- Job: grip a 50 ml tube in the top of a tilting rack, so that a full one of 65 g stays in upside down.
- It sits in a round hole, 32 mm across, through a wall 2.5 thick. The wall's top is the datum.
- The tube slides through from above. It is 29.3 across from 3 above the datum to 7 below, and tapers to 28 further down. Some makes reach 29.7.
- The cap, 34 across or more, ends just over 3 above the datum.
- Below the wall there is room 39 across and 6.7 deep.
- Inserting or removing a tube should take 5 N at most; 4.8 N lifts an end of the rack.
- It comes out by hand for washing, and meets soap, 70% ethanol and 4 to 80 °C.
- Needed: 4,000 a year.

A grip that suits several tube diameters and comes out by hand calls for rubber. White silicone stands the ethanol and folds small enough to pass the hole. It is compression moulded, and its bead is shallow enough to strip off the mould.

The neck fills the 32 mm hole. A 33.5 rim above, 3 high to end just under the cap, and a 34.5 bead below hold it on the wall. The 29.9 bore passes even the largest tube, with a 1 mm lead-in at the top.

The grip comes from a free conical lip under the bead, 3 long and 0.9 thick, narrowing to 27. It ends 6.7 below the datum, where the tube is still 29.3, and stretches by 2.3 / 27 = 8.5%. The estimated hold is 3.3 N, five times a full tube's 0.64 N and below the 4.8 N that lifts the rack. A 29.7 tube may reach that limit, so the grip must be tested.

CAD program (CadQuery, mm):

```python
"""Clip sleeve. A grommet in the housing's top, z = 0, which folds to go in or come out; the tube stretches the conical lip below its bead."""

import cadquery as cq

WELL_W = 29.9
WALL = 2.5
RIM_D, RIM_H = 33.5, 3
NECK_D, BEAD_D, BEAD_H, LEAD_IN = 32, 34.5, 1.2, 1
LIP_D, LIP_T, LIP_L = 27, 0.9, 3  # as moulded; in 70 Shore A it holds a tube of 29.3 with 3.3 N, of 28.2 with 1.5, of 29.7 with 4.8

bore, foot = WELL_W / 2, -WALL - BEAD_H
sleeve = (
    cq.Workplane("XZ")
    .polyline([
        (bore, foot), (LIP_D / 2, foot - LIP_L), (LIP_D / 2 + LIP_T, foot - LIP_L), (bore + LIP_T, foot), (BEAD_D / 2 - BEAD_H / 2, foot),
        (BEAD_D / 2, foot + BEAD_H / 2), (BEAD_D / 2, -WALL), (NECK_D / 2, -WALL), (NECK_D / 2, 0), (RIM_D / 2, 0), (RIM_D / 2, RIM_H),
        (bore + LEAD_IN, RIM_H), (bore, RIM_H - LEAD_IN),
    ])
    .close()
    .revolve(360, (0, 0, 0), (0, 1, 0))
)

result = sleeve
```
